Between uses, a citrus juicer needs its open top closed against dust and flies. Heights are from the table, radii from the reamer's axis, in mm.
- The strainer offers a ledge to rest on, from 71 to 79.9 radius and 1.6 below its rim. The ledge is 141.4 high at the axis and tilts by 5.5 degrees.
- The reamer stays in place underneath. It is 31.4 in radius at height 141, 21.5 at 166, and its crown is at 181.4.
- A lever's knob stands outside the rim, at radius 90.
- The juicer must stay below 215 in height.
- One hand lifts the cover off, and nothing holds it down.
- It is washed in hot water. 200,000 are needed a year.

A sloping plate with a dome over the reamer does the whole job in one piece. It is clear SAN, moulded with a wall of 1.6 mm, which fills the ledge's depth, so the plate lies flush. Its radius of 79.6 mm leaves 0.3 mm of play for lifting out.

The dome starts about 42 mm in radius at the plate and closes at 193.3 mm. That clears the reamer's crown by 10 mm and stays well under the height limit. At 166 mm it is 71 mm across, which a hand can grasp, so it needs no knob.

The dome narrows all the way up and leaves its mould in a straight pull. At its foot the two corner radii are 1 and 2.6 mm about one centre, which keeps the wall even round the bend.

The model, in CadQuery:

```python
"""Cover."""

from math import radians, tan
import cadquery as cq

WAIST_R = 75
WAIST_Z = 39.5
FLARE = 3.6
RIM_Z, RIM_SLOPE = 139, 5.5
RIM_H = 4
RIM_WALL = 1.7
COVER_T, COVER_BLEND = 1.6, 1
DOME = [(43.2, 136), (40, 154), (35.3, 166), (26.2, 179.5), (16.5, 188), (0, 193.3)]
DOME_ENDS = [(-0.08, 1), (-1, 0)]


def slope(angle):
    return tan(radians(angle))


def jug_r(z):
    return WAIST_R + (z - WAIST_Z) * slope(FLARE)


RIM = cq.Plane(origin=(0, 0, RIM_Z), xDir=(1, 0, slope(RIM_SLOPE)), normal=(-slope(RIM_SLOPE), 0, 1))


def slab(h0, h1):
    """The room between two planes parallel to the jug's rim."""
    return cq.Workplane(RIM).workplane(offset=h0).rect(200, 200).extrude(h1 - h0)


def layer(r, lean, h0, h1):
    """A cone of radius r at the jug's rim, between two planes parallel to that rim."""
    return (
        cq.Workplane("XZ")
        .polyline([
            (0, RIM_Z - 20),
            (r - 20 * slope(lean), RIM_Z - 20),
            (r + 20 * slope(lean), RIM_Z + 20),
            (0, RIM_Z + 20),
        ])
        .close()
        .revolve(360, (0, 0, 0), (0, 1, 0))
        .intersect(slab(h0, h1))
    )


def dome(points, ends, inset=0):
    """A solid dome through points (r, z) from foot to crown, or the room under a wall of inset."""
    ways = [cq.Vector(*end).normalized() for end in ends]
    curve = cq.Edge.makeSpline([cq.Vector(*p) for p in points], tangents=ways, scale=False)
    steps = []
    for k in range(9):
        p, t = curve.positionAt(k / 8), curve.tangentAt(k / 8)
        steps.append((p.x - t.y * inset, p.y + t.x * inset))
    foot, crown = (steps[0][0], points[0][1]), (0, steps[-1][1])
    return (
        cq.Workplane("XZ")
        .spline([foot, *steps[1:-1], crown], tangents=ways, scale=False)
        .lineTo(0, foot[1])
        .close()
        .revolve(360, (0, 0, 0), (0, 1, 0))
    )


cover = (
    dome(DOME, DOME_ENDS)
    .intersect(slab(RIM_H - COVER_T / 2, 100))
    .union(layer(jug_r(RIM_Z) - RIM_WALL, FLARE, RIM_H - COVER_T, RIM_H))
    .cut(dome(DOME, DOME_ENDS, COVER_T))
)
for side, radius in ((">Z", COVER_BLEND), ("<Z", COVER_BLEND + COVER_T)):  # the dome's foot
    plate = cover.faces("%PLANE").faces(side).val()
    foot_edges = [edge for wire in plate.innerWires() for edge in wire.Edges()]
    cover = cover.newObject(foot_edges).fillet(radius)

result = cover
```
